The first bone of a robot's finger, from the knuckle to the middle joint; 4,000 a year, for indoor use in halls that are dusty at times.

Datum: the knuckle axis, finger straight. x points to the back of the hand, z to the wrist; sizes in mm.

- Knuckle: a fixed 2.5 pin at (0, 0), between cheeks 15.4 apart that end at z = -5.5. The bone turns on it from 0 to 90° toward the palm.
- Actuator: a rod with an eye 3.1 thick, on a 2.5 pin, 14 long, at (6.3, 5.7). It comes from z = 62 and pushes or pulls with up to 120 N.
- Fingertip: a tongue 8 wide with a hub of radius 4.2, on a 2.5 pin at (0, -38). It folds about 94° toward the palm.
- Coupling link: 1.5 thick, eyes 4.6 across. It runs from a fixed pin at (-4.8, 4.3), which spans the cheeks, to the fingertip's pin at (4.8, -33.7).
- The next finger's centre is 21 away.

Three moving pieces have to pass through one small bone, so the slots decide the process. I print it in PA12 powder: the rod's slot, the link's diagonal way and the tongue's slot cross from different sides, and a mould would need slides for them. At 4,000 a year a mould may still pay later.

- **Rod:** a 3.4 mm slot leaves 5.8 mm of nylon on each side. The pin is 14 long, so 10.6 mm of it lies in nylon; at 120 N it bears 120/(10.6 × 2.5) = 4.5 MPa.
- **Link:** a way 2.2 mm wide runs from the palm side at the knuckle to the back at the middle joint. A way that stopped 1.6 mm short of the knuckle's axis would leave slivers that are too thin to print: 0.18 mm beside the knuckle's hole and 0.3 mm beside the corner of the rod's slot. So the way takes out all that stands above z = -7 in these middle 2.2 mm; the knuckle's pin still has 12.8 mm of nylon to bear on.
- **Fingertip:** a slot of 8.4 mm takes the tongue between two cheeks. The palm side is cut away at a slope, so the tip can fold.
- **Fixed link pin:** it would hit the bone as the finger closes, so a groove 3.3 mm wide across the palm side takes it.
- **Holes:** 2.85 mm at the knuckle, where the bone turns; 2.6 mm for the two pins that are bonded in.

The body swells to 16.8 mm below the cheeks, which leaves 4.2 mm to the next finger.

The model, in CadQuery:

```python
"""Phalanx."""

import math
import cadquery as cq

LIMITS = {"index": (0, 90)}
PRINTED_PLAY, GLUE_GAP = 0.35, 0.1  # for pins that turn, or are bonded, in printed pieces
FINGER_W = 15
TONGUE_W = 8
PHALANX = 38
LINK_R = 6.5
LINK_ANGLES = (138, 42)
LEVER_R = 8.5
LEVER_ANGLE = 42
FINGER_PIN = 2.5


def polar(radius, degrees, centre=(0, 0)):
    return (centre[0] + radius * math.cos(math.radians(degrees)), centre[1] + radius * math.sin(math.radians(degrees)))


def outline(corners):
    """A closed profile through corners (x, z)."""
    return cq.Workplane("XZ").polyline(corners).close()


def belt(wheels):
    """The profile of a belt that runs anticlockwise round wheels (x, z, radius); radius 0 is a corner."""
    runs = []
    for a, b in zip(wheels, wheels[1:] + wheels[:1]):
        normal = math.degrees(math.atan2(b[1] - a[1], b[0] - a[0]) - math.acos((a[2] - b[2]) / math.dist(a[:2], b[:2])))
        runs.append((polar(a[2], normal, a), polar(b[2], normal, b), normal))
    profile = cq.Workplane("XZ").moveTo(*runs[0][0])
    for wheel, before, after in zip(wheels[1:] + wheels[:1], runs, runs[1:] + runs[:1]):
        profile = profile.lineTo(*before[1])
        if wheel[2]:
            wrap = (after[2] - before[2]) % 360
            profile = profile.threePointArc(polar(wheel[2], before[2] + wrap / 2, wheel), after[0])
    return profile.close()


def slot(a, b, width):
    return belt([(*a, width / 2), (*b, width / 2)])


def pin_hole(centre, d):
    return cq.Workplane("XZ").center(*centre).circle(d / 2).extrude(FINGER_W / 2, both=True)


def section(z, x0, x1, y0, y1, n):
    """A closed outline at height z. n: 2 an ellipse, 3 full, 5 nearly square."""
    count = 24
    start = count // 4
    turns = [2 * math.pi * (k + 0.5) / count for k in range(start, start + count)]
    reach = [(abs(math.cos(t)) ** n + abs(math.sin(t)) ** n) ** (-1 / n) for t in turns]
    points = [
        cq.Vector((x0 + x1 + (x1 - x0) * r * math.cos(t)) / 2, (y0 + y1 + (y1 - y0) * r * math.sin(t)) / 2, z)
        for t, r in zip(turns, reach)
    ]
    return cq.Wire.assembleEdges([cq.Edge.makeSpline(points, periodic=True, parameters=list(range(count + 1)))])


def even(rows, count):
    """Rows at even steps, on curves that pass through the given ones and never overshoot them."""
    steps = [math.hypot(b[0] - a[0], max(abs(v - u) for u, v in zip(a[1:5], b[1:5]))) for a, b in zip(rows, rows[1:])]
    rates = [[(v - u) / h for u, v in zip(a, b)] for a, b, h in zip(rows, rows[1:], steps)]
    slopes = [rates[0], *([2 * p * q / (p + q) if p * q > 0 else 0 for p, q in zip(a, b)] for a, b in zip(rates, rates[1:])), rates[-1]]
    out = []
    for i in range(count):
        s, k = i * sum(steps) / (count - 1), 0
        while k < len(steps) - 1 and s > steps[k]:
            s, k = s - steps[k], k + 1
        t, h = s / steps[k], steps[k]
        out.append([(1 + 2 * t) * (1 - t) ** 2 * a + t * (1 - t) ** 2 * h * p + t * t * (3 - 2 * t) * b + t * t * (t - 1) * h * q
                    for a, b, p, q in zip(rows[k], rows[k + 1], slopes[k], slopes[k + 1])])
    return out


def skin(rows):
    """A smooth solid through rising rows (z, x0, x1, y0, y1, n)."""
    return cq.Solid.makeLoft([section(*row) for row in even(rows, 2 * len(rows) + 1)])


LINK_FIXED, LINK_MOVING, LEVER_PIN = polar(LINK_R, LINK_ANGLES[0]), polar(LINK_R, LINK_ANGLES[1]), polar(LEVER_R, LEVER_ANGLE)


def finger_body(rows):
    return cq.Workplane(obj=skin([(z, x0, x1, -half, half, 3.4) for z, x0, x1, half in rows]))


def knuckle(body, length):
    """What finger and thumb share at the knuckle: a hub, the lever, a slot for the actuator's rod."""
    hub = belt([(0, 0, 4.2), (-3.5, -length, 0), (7, -length, 0), (*LEVER_PIN, 2.8)])
    rod_slot = outline([(2.6, -7), (20, -7), (20, 20), (-8, 20), (-8, 2.6), (2.6, 2.6)])
    return (
        body.union(hub.extrude(FINGER_W / 2, both=True))
        .cut(rod_slot.extrude(1.7, both=True))
        .cut(pin_hole((0, 0), FINGER_PIN + PRINTED_PLAY))
        .cut(pin_hole(LEVER_PIN, FINGER_PIN + GLUE_GAP))
    )


length = PHALANX

part = finger_body([(2 - length, -7.5, 8.5, 7.7), (-3 - length / 2, -8.5, 9.5, 8.4), (-9, -8, 9.5, 7.5)])
part = part.cut(
    outline([(-20, -length + 15), (-3, -length + 5), (-3, -length - 9), (-20, -length - 9)]).extrude(20, both=True)
)
part = part.union(slot((0, -length), (1, 8 - length), 10).extrude(FINGER_W / 2, both=True))
part = knuckle(part, 11)
part = part.cut(
    outline([(-20, 15 - length), (-4, 9.5 - length), (20, 9.5 - length), (20, -10 - length), (-20, -10 - length)])
    .extrude(TONGUE_W / 2 + 0.2, both=True)
)

# the link's way; it runs into the rod's slot, so that no sliver stands between them
part = part.cut(
    outline([(-12, 8), (3, 8), (3, -8), (7.2, 12 - length), (8, -length - 9), (-12, -length - 9)]).extrude(1.1, both=True)
)
part = part.cut(slot(LINK_FIXED, (LINK_MOVING[0], LINK_MOVING[1] - length), 3.4).extrude(1.1, both=True))

stop = polar(LINK_R, LINK_ANGLES[0] + LIMITS["index"][1])
part = part.cut(slot(stop, polar(LINK_R, 195), FINGER_PIN + 0.8).extrude(10, both=True))  # the link's pin, with the finger closed
part = part.cut(pin_hole((0, -length), FINGER_PIN + GLUE_GAP))

result = part
```
